This is the part of a robot finger between the knuckle and the middle joint. A hand has four, so 200 are made a year.

Datum: the knuckle pin; y toward the back of the hand, z along the open finger. Pins run across the finger. Sizes in mm.

- Knuckle: 3 mm pin fixed in a fork with a 9.4 slot. Travel 80° toward the palm.
- Middle joint: the same pin and fork slot, at (−2.6, 39.7). Travel 64°.
- Actuator eye: 6 thick, 3.1 mm bore, at (−12.1, 8.6), pulling 18 N toward the wrist.
- A link 3 thick, with a 3.8 mm spring in it, runs through this part, from a fixed pin at (1.2, 9.0) to a pin on the next segment at (−13, 45.5). The fixed pin sits in a horn of 3.2 radius.
- Students knock the fingertip sideways with 8 N, 68 mm above the knuckle.
- Fingers stand at 17 mm pitch.

The link has to pass through the middle of the segment and the rod's eye has to sit in its front, so the part becomes two cheeks, 14 mm wide overall. I print it in PETG on its back, on supports, since the knuckle tongue stands 0.6 mm behind the cheeks. The layers then run along the finger, and the pin bores are reamed afterwards.

Both ends narrow to tongues 8.9 mm wide, which leaves 0.25 mm each side in the forks. A 4.2 mm slot for link and spring splits each tongue into two of 2.35 mm. A sideways knock would bend those one by one, so a web 7.6 mm high ties them together in front of the knuckle. A second web joins the cheeks below the middle joint.

The neck curves round the horn with 0.3 mm to spare, and stops on it if the finger is bent back.

The eye sits in a 6.5 mm slot. Its M3 screw forms 5.5 mm of thread in the two cheeks together, so it can't clamp the eye. Its head lies in a notch 2 mm deep and stands 0.4 mm proud of the cheek, within the 3 mm between fingers.

CAD program (FreeCAD, mm):

```python
"""First segment. x points toward the thumb, y toward the back of the hand, z along the open finger.

The origin is not the knuckle pin: that stands at y = 2.6, z = 52.8.
"""

import math
import FreeCAD as App
import Part
from FreeCAD import Vector

FREE = 3.1
LEAD_IN = 0.3
SIDE_PLAY = 0.25
M3_PILOT = 2.5
EYE_SLOT = 6.5
EYE_SWEEP_R = 4.3
FINGER_W = 14
FORK_SLOT, LINK_SLOT = 9.4, 4.2
TONGUE_W = FORK_SLOT - 2 * SIDE_PLAY
EYE = (-9.5, 61.4)
KNUCKLE, MIDDLE = (2.6, 52.8), (0, 92.5)
LINK_ROOT = (3.8, 61.8)  # nearly over the knuckle, so that the middle joint starts slowly and an open finger is strong
LINK_EYE_R = 3
HORN_R = 3.2
KNUCKLE_TONGUE_R = 4.5
MIDDLE_TONGUE_R = 3.7
EAR_R = 3  # round the eye screw
CHEEK_FRONT, EAR_FOOT, EAR_CHAMFER = EYE[0] - EAR_R, EYE[1] - EAR_R, 1.7
CHEEK_BACK, CHEEK_FOOT, CHEEK_FLAT = 6.5, 59.3, 67
HORN_ROOM = HORN_R + 0.3
NECK_FRONT, NECK_BACK = -4.8, LINK_ROOT[0] - HORN_ROOM  # the neck stops a finger that is bent back, on the horn
CHEEK_CROWN, CHEEK_END, SHOULDER = (-10, 74.5), (-4, 80.5), (3, 87)
WEB_FRONT, WEB_Z = 1.3, (78, 83.5)
KNUCKLE_WEB_Z = (KNUCKLE[1] - 2, LINK_ROOT[1] - LINK_EYE_R - 0.4)  # ties the tongues together against a push from the side; the link goes in over it
EYE_SCREW_SEAT = 5
X = Vector(1, 0, 0)


def polyline(*points):
    """Lines through (y, z) points."""
    return Part.makePolygon([Vector(0, *p) for p in points])


def arc(start, middle, end):
    """An arc through three (y, z) points."""
    return Part.Arc(Vector(0, *start), Vector(0, *middle), Vector(0, *end)).toShape()


def outline(*corners):
    """A closed polygon of (y, z) corners."""
    return polyline(*corners, corners[0])


def plate(wire, width):
    """A closed (y, z) wire, extruded to a width about x = 0."""
    return Part.Face(wire).translated(X * (-width / 2)).extrude(X * width)


def block(x, y, z):
    """A box between limits; a single number is a width about zero."""
    spans = [(-s / 2, s / 2) if isinstance(s, (int, float)) else s for s in (x, y, z)]
    return Part.makeBox(*(s[1] - s[0] for s in spans), Vector(*(s[0] for s in spans)))


def across(pivot, width, d, depth=None):
    """The cutter of a bore through a finger piece, from its thumb side, with a lead-in chamfer at its mouth."""
    at = Vector(width / 2, *pivot)
    bore = Part.makeCylinder(d / 2, depth or width, at, -X)
    mouth = Part.makeCone(d / 2 + LEAD_IN, d / 2, LEAD_IN, at, -X)
    return bore.fuse(mouth).removeSplitter()


def round_end(pivot, along, radius, width):
    """The round end of a tongue, chamfered to enter its fork."""
    end = Part.makeCylinder(radius, width, Vector(0, *pivot) - along * (width / 2), along)
    return end.makeChamfer(LEAD_IN, [e for e in end.Edges if isinstance(e.Curve, Part.Circle)])


shoulder_back, over_horn = (CHEEK_BACK - 2.1, SHOULDER[1]), LINK_ROOT[1] + HORN_ROOM

# cheeks
horn_middle = (LINK_ROOT[0] - HORN_ROOM * math.sqrt(0.5), LINK_ROOT[1] + HORN_ROOM * math.sqrt(0.5))
front = polyline((CHEEK_FRONT, CHEEK_FLAT), (CHEEK_FRONT, EAR_FOOT + EAR_CHAMFER), (CHEEK_FRONT + EAR_CHAMFER, EAR_FOOT), (EYE[0] + EAR_R, EAR_FOOT), (NECK_FRONT, CHEEK_FOOT),
                 (NECK_BACK, CHEEK_FOOT), (NECK_BACK, LINK_ROOT[1]))
horn_arc = arc((NECK_BACK, LINK_ROOT[1]), horn_middle, (LINK_ROOT[0], over_horn))
back = polyline((LINK_ROOT[0], over_horn), (CHEEK_BACK, over_horn), (CHEEK_BACK, WEB_Z[1]), shoulder_back, SHOULDER, CHEEK_END)
crown_arc = arc(CHEEK_END, CHEEK_CROWN, (CHEEK_FRONT, CHEEK_FLAT))
cheeks = plate(Part.Wire(front.Edges + [horn_arc] + back.Edges + [crown_arc]), FINGER_W)

# tongues at both ends; the knuckle's runs into the neck in an arc round the horn
knuckle_tongue = plate(outline((KNUCKLE[0] - KNUCKLE_TONGUE_R, KNUCKLE[1]), KNUCKLE, (KNUCKLE[0] + 1, KNUCKLE[1] + 4), (NECK_BACK, LINK_ROOT[1]), (NECK_FRONT, CHEEK_FOOT)), TONGUE_W)
knuckle_tongue = knuckle_tongue.cut(Part.makeCylinder(HORN_ROOM, FINGER_W, Vector(-FINGER_W / 2, *LINK_ROOT), X))
middle_tongue = plate(outline(CHEEK_END, SHOULDER, (MIDDLE[0] + MIDDLE_TONGUE_R, MIDDLE[1]), (MIDDLE[0] - MIDDLE_TONGUE_R, MIDDLE[1])), TONGUE_W)
segment = cheeks.fuse([knuckle_tongue, middle_tongue]).removeSplitter()
# each end's seam lies inside its tongue
segment = segment.fuse([round_end(KNUCKLE, X, KNUCKLE_TONGUE_R, TONGUE_W), round_end(MIDDLE, -X, MIDDLE_TONGUE_R, TONGUE_W)]).removeSplitter()

# way of the link; the two webs that are left join the cheeks
link_way = block(LINK_SLOT, 40, (WEB_Z[0] - 35, WEB_Z[0] + 35))
web = plate(outline((WEB_FRONT, WEB_Z[0] + 2), (WEB_FRONT + 2, WEB_Z[0]), (CHEEK_BACK, WEB_Z[0]), (CHEEK_BACK, WEB_Z[1]), (WEB_FRONT, WEB_Z[1])), LINK_SLOT)
knuckle_web = block(LINK_SLOT, (NECK_FRONT, NECK_BACK), KNUCKLE_WEB_Z)
segment = segment.cut(link_way.cut([web, knuckle_web]))
segment = segment.cut(block(EYE_SLOT, (CHEEK_FRONT, EYE[0] + EYE_SWEEP_R), (EAR_FOOT, CHEEK_END[1])))

# notch for the eye screw's head, open at the front and the foot
notch = block((EYE_SCREW_SEAT, EYE_SCREW_SEAT + FINGER_W / 2), (EYE[0] - 3 * EAR_R, EYE[0] + EAR_R), (EYE[1] - 3 * EAR_R, EYE[1] + EAR_R))
notch = notch.makeFillet(EAR_R, [e for e in notch.Edges if e.BoundBox.XLength > 1])
segment = segment.cut(notch)

for bore in (across(KNUCKLE, TONGUE_W, FREE), across(MIDDLE, TONGUE_W, FREE), across(EYE, 2 * EYE_SCREW_SEAT, M3_PILOT, EYE_SCREW_SEAT + FINGER_W / 2)):
    segment = segment.cut(bore)

result = segment.removeSplitter()
Part.show(result)
```
